Design the end wall through which the operating shaft enters a pole-mounted switch's SF6 tank. Positions are from the shaft's axis, seen from outside.

- Tank opening: 384 x 294 mm, corner radii 47 mm, centred on the axis, in a 3 mm stainless wall. It is closed last, from outside.
- A seal boss, 86 mm across, passes through on the axis.
- A pad for the low-gas lock, 108 x 92 mm, sits on the outer face 118 mm to the right and 45 mm down. Its 36 mm bore must open into the tank, and its joint must be gas-tight.
- Two upright bars, 264 mm long, stiffen the inner face 56 mm either side of the axis.
- Inside, a cage reaches to 19 mm from the tank's rim.
- Loads: 0.07 MPa of gas outward, 7.8 kN in all; a full vacuum inward before filling, 11.3 kN.
- 500 a year, sealed for life outdoors.

The two bars stiffen this wall only up and down. Across them the sheet must help itself, so I press two panels into it, raised 4 mm, whose long flanks run crosswise. Each has a bead sunk back to the level of the flat, so that a bar crossing the panel meets the sheet there.

The upper panel is 290 x 76 mm. The lower one is only 190 mm wide and sits 50 mm left of centre, which leaves 19 mm between it and the gas lock's pad. At full width it would run under the pad.

The wall is 4 mm 304L, drawn and embossed in the same stroke, so the panels add no operation. Its lip turns outward, 16 mm from inner face to edge, and is edge-welded to the tank's rim from outside. The inner face stays 3 mm clear of the cage.

The lip measures 383 x 293 mm with 46.5 mm corners, which leaves 0.5 mm all round in the tank's opening. At the opening's own 384 x 294 mm, a wall slightly over size or a tank slightly under does not go together. The edge weld bridges the gap.

The central hole is 86.3 mm, as the boss's own 86 mm leaves no play. The other is 42 mm, which leaves a 3 mm ledge round the pad's bore for a sealing weld from inside.

The model, in build123d:

```python
"""Arm end."""

from math import radians, tan
from build123d import *

TANK_W = 390
TANK_H = 300
TANK_R = 50
WALL = 3
ROOM_W, ROOM_H, ROOM_R = TANK_W - 2 * WALL, TANK_H - 2 * WALL, TANK_R - WALL
AXIS_Z = 335
END_T, END_DEPTH, END_BEND, EMBOSS = 4, 16, 8, 4
END_GAP = 0.5  # all round the lip in the tank's opening; the edge weld bridges it
PANELS = [(0, 86, 290, 76), (-50, -86, 190, 76)]  # pressed into the arm end: middle, width, height
BEAD_RIM = 21  # a bead is sunk in each panel, this far inside its edge
SEAL_FLANGE, SEAL_PLAY = 86, 0.3  # the boss and its play in the hole, on the diameter
GAS_X = -118
GAS_Z = 290
GAS_PORT = 42


def end_pan():
    """A flanged end; its lip is edge-welded to the shell."""
    w, h, r = ROOM_W - 2 * END_GAP, ROOM_H - 2 * END_GAP, ROOM_R - END_GAP
    with BuildPart() as hollow:
        with BuildSketch(Plane.XY.offset(END_T)):
            RectangleRounded(w - 2 * END_T, h - 2 * END_T, r - END_T)
        extrude(amount=END_DEPTH)
        fillet(hollow.edges().group_by(Axis.Z)[0], END_BEND)
    with BuildPart() as p:
        with BuildSketch():
            RectangleRounded(w, h, r)
        extrude(amount=END_DEPTH)
        fillet(p.edges().group_by(Axis.Z)[0], END_BEND + END_T)
        add(hollow.part, mode=Mode.SUBTRACT)
    return p.part


def embossed_pan():
    slope = 55
    shift = END_T * tan(radians(90 - slope) / 2)
    with BuildPart() as p:
        add(end_pan())
        for u, v, w, h in PANELS:  # raised panels
            for z, less, mode in ((END_T, 0, Mode.ADD), (0, shift, Mode.SUBTRACT)):
                with BuildSketch(Plane((u, v, z))):
                    RectangleRounded(w - 2 * less, h - 2 * less, 18 - less)
                extrude(amount=EMBOSS, taper=slope, mode=mode)
            for z, less, mode in ((EMBOSS, 0, Mode.ADD), (EMBOSS + END_T, shift, Mode.SUBTRACT)):  # its bead
                with BuildSketch(Plane((u, v, z), (1, 0, 0), (0, 0, -1))):
                    RectangleRounded(w - 2 * (BEAD_RIM + less), h - 2 * (BEAD_RIM + less), 13 - less)
                extrude(amount=EMBOSS, taper=slope, mode=mode)
    return p.part


with BuildPart() as p:
    add(embossed_pan())
    Hole((SEAL_FLANGE + SEAL_PLAY) / 2)
    with Locations((-GAS_X, GAS_Z - AXIS_Z)):
        Hole(GAS_PORT / 2)

result = p.part
```
